The hollow cast base of a robot is open underneath. A closure is wanted that also carries the electronics inside. Datum: the robot's first axis, x forward; heights from the mounting surface.

- The base's lower rim is at 10 mm: round, radius 320 mm, with a straight-sided tail back to x = −531 and out to y = ±238.
- Three feet go down from the rim to the mounting surface. Between them there is room out to a radius of 312 mm and, along the tail, to y = ±234.
- M6 threads in the rim: six on a 300 mm radius at ±22°, ±65° and ±110°, and four at (−370, ±225) and (−514, ±150).
- Everything must stay above the mounting surface, screw heads included.
- Circuit board, 90 × 150 mm, centred at (−395, −60): six M3 fixings at x ±40, y 0 and ±70 from its centre.
- Battery, 130 g, at (−440, 110): two M3 screws 52 mm apart in x, put in from above through the window in the tail's sloping face.
- Dust and coolant on the floor; 400 a year.

Between rim and mounting surface there are 10 mm for plate and screw heads together. A 3 mm sheet leaves 7 mm, and an M6 button head needs 3.3 mm of it. The largest load is the sheet's own 10 kg; the board and the small battery add little. A strip of it 600 mm long between screws sags 0.8 mm, and 3.7 mm are free under the heads, so 3 mm of S235 is stiff enough, and it still gives M3 screws three full millimetres of thread.

The sheet is laser-cut to lie on the rim and stay 2 mm clear of the feet: a disc of 310 mm radius joined to a rectangular tail, back to x = −524 and out to y = ±232, with 8 mm corners. It is zinc plated against coolant.

A bare sheet on the cast rim, with screws up to 300 mm apart, would let dust and coolant creep in to the board, and so would the eight M3 holes. So the rim gets an unbroken 3 mm bead of neutral-cure silicone inside the M6 holes, and the plate is screwed on while the bead is wet. The same silicone goes under the heads of the board's six M3 screws and on the threads of the battery's two. Whenever the plate has been off, the rim is cleaned and gets a new bead.

Ten 6.6 mm holes meet the threads in the rim. Six holes of 3.4 mm take screws from below into the board's spacers, so the board is mounted on the plate before the base is closed.

The battery has two tapped M3 holes instead. Its screws go in from above, so it can be changed with the plate in place; they get fresh silicone each time.

The model, in build123d:

```python
"""Bottom plate. x and y are the robot's; z = 0 is the plate's underside, 7 mm above the mounting surface."""

import math
from collections import namedtuple
from build123d import *

O = (0, 0)
SIDES = (1, -1)
CUT = Mode.SUBTRACT
PITCH = {3: 0.5, 4: 0.7, 5: 0.8, 6: 1, 8: 1.25, 10: 1.5, 12: 1.75, 14: 2, 16: 2, 20: 2.5, 24: 3}
LEAD_IN = 0.5
EDGE_BREAK = 0.4  # on the cut edges that a hand meets
LAND_LEAD, LAND_ROOM = (1, 30), 50  # for cuts of the kind "land", of which this plate has none: radial depth and angle of the lead-in; the diameter that is cleared round it
DRILL_POINT, JIG_POINT = 0.182, 0.3  # length of a 140 degree point, in diameters; that of the 118 degree point under reamed holes over 12
Cut = namedtuple("Cut", "kind axis points d start end extra", defaults=[0])


def drilled(axis, points, d, start, end, sink=0):
    return Cut("drill", axis, points, d, start, end, sink)


def tapped(axis, points, d, start, end, pitch=0):
    return Cut("tap", axis, points, d, start, end, pitch or PITCH[d])


def polar(radius, angle, about=O):
    return (about[0] + radius * math.cos(math.radians(angle)), about[1] + radius * math.sin(math.radians(angle)))


def grid(across, along, about=O):
    return [(about[0] + i * across / 2, about[1] + k * along / 2) for i in SIDES for k in SIDES]


def both(half):
    """An outline or pattern that is symmetric about its first axis, from one half."""
    return [*half, *((p[0], -p[1], *p[2:]) for p in reversed(half) if p[1])]


def level(axis, height):
    """The sketch plane across an axis: (y, z) across X, (x, z) across Y, (x, y) across Z."""
    if isinstance(axis, Plane):
        return axis.offset(height)
    return {"X": Plane.YZ.offset(height), "Y": Plane.XZ.offset(-height), "Z": Plane.XY.offset(height)}[axis]


def shifted(points, by):
    return [(x + by[0], y + by[1]) for x, y in points]


BOTTOM_SCREWS = [*(polar(300, a) for a in (-110, -65, -22, 22, 65, 110)), *both([(-370, 225), (-514, 150)])]  # the bead of silicone on the rim runs inside these
BOTTOM_PLATE = 3
MEASURING_BOARD_AT = (-395, -60)
MEASURING_BOARD_HOLES = [*grid(80, 140), (40, 0), (-40, 0)]
BATTERY_AT = (-440, 110)
BATTERY_SCREWS = [(-26, 0), (26, 0)]
BATTERY_TAPS = [tapped("Z", [(BATTERY_AT[0] + x, BATTERY_AT[1]) for x, _ in BATTERY_SCREWS], 3, BOTTOM_PLATE, -2)]


def along(axis):
    return level(axis, 1).origin - level(axis, 0).origin


def spot(axis, point, height, way=1):
    plane = level(axis, height)
    return Plane(plane.from_local_coords(point), plane.x_dir, along(axis) * math.copysign(1, way)).location


def outline(corners, radius=0):
    """A polygon of corners (x, y) or (x, y, radius)."""
    points, bends = [Vector(p[:2]) for p in corners], []
    for a, b, c, corner in zip(points[-1:] + points, points, points[1:] + points[:1], corners):
        r = corner[2] if len(corner) > 2 else radius
        u, v = (a - b).normalized(), (c - b).normalized()
        half = math.radians(u.get_angle(v)) / 2
        bends.append([b + u * (r / math.tan(half)), b + (u + v).normalized() * (r / math.sin(half) - r), b + v * (r / math.tan(half))] if r else [b])
    edges = []
    for bend, following in zip(bends, bends[1:] + bends[:1]):
        if len(bend) > 1:
            edges.append(Edge.make_three_point_arc(*bend))
        edges.append(Edge.make_line(bend[-1], following[0]))
    return Face(Wire(edges))


def box(x0, x1, y0, y1, radius=0):
    return outline([(x0, y0), (x1, y0), (x1, y1), (x0, y1)], radius)


def disc(d, at=O):
    return Face(Wire.make_circle(d / 2, Plane((*at, 0))))


def teardrop(a, ra, b, rb):
    """Two circles and the tangents between them."""
    way = math.degrees(math.atan2(b[1] - a[1], b[0] - a[0]))
    spread = math.degrees(math.acos((ra - rb) / math.dist(a, b)))
    p, q = [polar(ra, way + t, a) for t in (spread, 180, -spread)], [polar(rb, way + t, b) for t in (-spread, 0, spread)]
    return Face(Wire([Edge.make_three_point_arc(*p), Edge.make_line(p[2], q[0]), Edge.make_three_point_arc(*q), Edge.make_line(q[2], p[0])]))


def curved_slot(radius, start, end, width):
    a, b = ([polar(radius + s * width / 2, angle) for angle in (start, (start + end) / 2, end)] for s in (-1, 1))
    tips = [polar(width / 2, angle + turn, polar(radius, angle)) for angle, turn in ((start, -90), (end, 90))]
    return Face(Wire([Edge.make_three_point_arc(*points) for points in ((a[0], tips[0], b[0]), b, (b[2], tips[1], a[2]), a[::-1])]))


def slab(sketch, start, end, axis="Z", mode=Mode.ADD, blend=(0, 0), taper=0):
    """Extrudes a sketch between two levels; taper drafts it toward the end, blend rounds its edges at the start and the end."""
    way = along(axis) * math.copysign(1, end - start)
    with BuildPart(mode=Mode.PRIVATE) as block:
        extrude(level(axis, start) * sketch, abs(end - start), dir=way)
        if taper:
            draft([f for f in block.faces() if abs(f.normal_at().dot(way)) < 0.5], Plane(level(axis, start).origin, z_dir=way), taper)
        for last, radius in zip((0, -1), blend):
            if radius:
                fillet(block.faces().sort_by(Axis((0, 0, 0), way))[last].edges(), radius)
    add(block.part, mode=mode)


def turned(section, axis="Z", at=O, mode=Mode.ADD):
    with BuildPart(mode=Mode.PRIVATE) as one:
        revolve(Plane.XZ * outline(section), Axis.Z)
    add(spot(axis, at, 0) * one.part, mode=mode)


def machine(cuts):
    """Takes holes, threads, recesses, seats and keyseats out of the piece in hand."""
    for cut in cuts:
        r, depth = cut.d / 2, abs(cut.end - cut.start)
        if cut.kind == "face":
            continue
        if cut.kind == "slot":
            slab(teardrop(cut.points[0], r, cut.points[1], r), cut.start, cut.end, cut.axis, CUT)
            continue
        if cut.kind == "arc":
            slab(curved_slot(*cut.extra, cut.d), cut.start, cut.end, cut.axis, CUT)
            continue
        if cut.kind == "tap":
            core, under = cut.d - cut.extra, depth + 2 * cut.extra
            wall = [(r, 0), (r, -depth), (core / 2, -depth), (core / 2, -under), (0, -under - DRILL_POINT * core)]
        elif cut.kind == "ream":
            wall = [(r, 0), (r, -depth), (r - 0.03, -depth), (r - 0.03, -depth - 1), (0, -depth - 1 - (JIG_POINT if cut.d > 12 else DRILL_POINT) * (cut.d - 0.2))]
        elif cut.kind == "drill":
            wall = [*([(cut.extra / 2, 0), (r, r - cut.extra / 2)] if cut.extra else [(r, 0)]), (r, -depth), (0, -depth - DRILL_POINT * cut.d)]
        elif cut.kind == "land":
            rim, lead = r + LAND_ROOM / 2, LAND_LEAD[0]
            turned([(r - lead, cut.start), (rim, cut.start), (rim, cut.end), (r, cut.end), (r, cut.start - lead / math.tan(math.radians(LAND_LEAD[1])))], cut.axis, *cut.points, CUT)
            continue
        elif cut.kind == "seat":
            wall = [(r + LEAD_IN, 0), (r, -LEAD_IN), (r, -depth), (0, -depth)]
        else:
            wall = [(r, 0), (r, -depth), (cut.extra / 2, -depth)]
        with BuildPart(mode=Mode.PRIVATE) as tool:
            revolve(Plane.XZ * outline([(wall[-1][0], 0), *wall]), Axis.Z)
        add([spot(cut.axis, p, cut.start, cut.start - cut.end) * tool.part for p in cut.points], mode=CUT)


def break_edges(faces):
    """Chamfers all round these faces of the piece in hand."""
    chamfer(faces.edges(), EDGE_BREAK)


def bottom_outline(more=0):
    return disc(2 * (310 + more)).fuse(box(-524 - more, 0, -232 - more, 232 + more, 8)).clean().face()


sketch = bottom_outline()
thickness = BOTTOM_PLATE
cuts = [drilled("Z", points, d, BOTTOM_PLATE, 0) for points, d in (
        (BOTTOM_SCREWS, 6.6), (shifted(MEASURING_BOARD_HOLES, MEASURING_BOARD_AT), 3.4))] + BATTERY_TAPS
broken = False

with BuildPart() as piece:
    slab(sketch, 0, thickness)
    if broken:
        break_edges(piece.faces().filter_by(Plane.XY))
    machine(cuts)

result = piece.part
```
